A robot's 2.6 kg battery stands in an open cradle under a flat screwed lid, and something has to keep it from rattling on stairs or dropping out of the cradle if the robot rolls over. The battery's top measures 186 × 104 mm and lies 8 mm below the lid. Two lifting loops, 6 mm high, cross it near its ends and leave 146 mm clear between them. The part should stay with the lid when that comes off, and make up for scatter in the height of both. Forty are needed a year.

The gap is 8 mm and varies a little, so the part must be soft. A 12 mm foam block, squeezed by 4 mm, fills it; a third of squeeze leaves force in hand if the gap grows by a millimetre.

In plan it is 140 × 70 mm. The length leaves 3 mm to each lifting loop, so the loops don't get trapped under it. Upside down, the battery's 26 N spread over 9,800 mm² is 2.6 kPa. The foam's grade has to carry more than that at a third of squeeze, which is to be tested on a sample.

It is cut from sheet by laser, with no tool to pay for. The 5 mm corner radii give peeling no sharp corner to start from. Glue holds it to the lid.

The model, in build123d:

```python
"""Battery pad."""

from functools import cache
from math import radians, sin, tan
from build123d import *

X, Y, Z = Vector(1, 0, 0), Vector(0, 1, 0), Vector(0, 0, 1)


def level(axis, at):
    """The sketch plane square to an axis. Its coordinates are (y, z), (x, z) or (x, y)."""
    return Plane.YZ.offset(at) if axis == X else Plane.XZ.offset(-at) if axis == Y else Plane.XY.offset(at)


def outline(*points, bevel=False):
    """A closed sketch through (u, v) or (u, v, size); a size rounds or bevels that corner."""
    spans = []
    for before, here, after in zip(points[-1:] + points[:-1], points, points[1:] + points[:1]):
        p, size = Vector(*here[:2]), here[2] if len(here) > 2 else 0
        a, b = (Vector(*before[:2]) - p).normalized(), (Vector(*after[:2]) - p).normalized()
        half = radians(a.get_angle(b)) / 2
        back = size if bevel else size / tan(half)
        crown = p + (a + b).normalized() * (size / sin(half) - size) if size and not bevel else None
        spans.append((p + a * back, crown, p + b * back))
    with BuildSketch() as sketch:
        with BuildLine():
            for (start, crown, end), (following, _, _) in zip(spans, spans[1:] + spans[:1]):
                if crown is not None:
                    ThreePointArc(start, crown, end)
                elif start != end:
                    Line(start, end)
                if end != following:
                    Line(end, following)
        make_face()
    return sketch.sketch


def panel(u0, u1, v0, v1, r=0):
    return outline((u0, v0, r), (u1, v0, r), (u1, v1, r), (u0, v1, r))


def pad(axis, sketch, start, end, mode=Mode.ADD):
    """Extrudes a sketch along an axis, between two levels."""
    extrude(level(axis, min(start, end)) * sketch, amount=abs(end - start), dir=axis, mode=mode)


@cache
def make_battery_pad():
    """The lid squeezes it by a third"""
    with BuildPart() as part:
        pad(Z, panel(-70, 70, -35, 35, 5), 0, 12)
    return part.part


result = make_battery_pad()
```
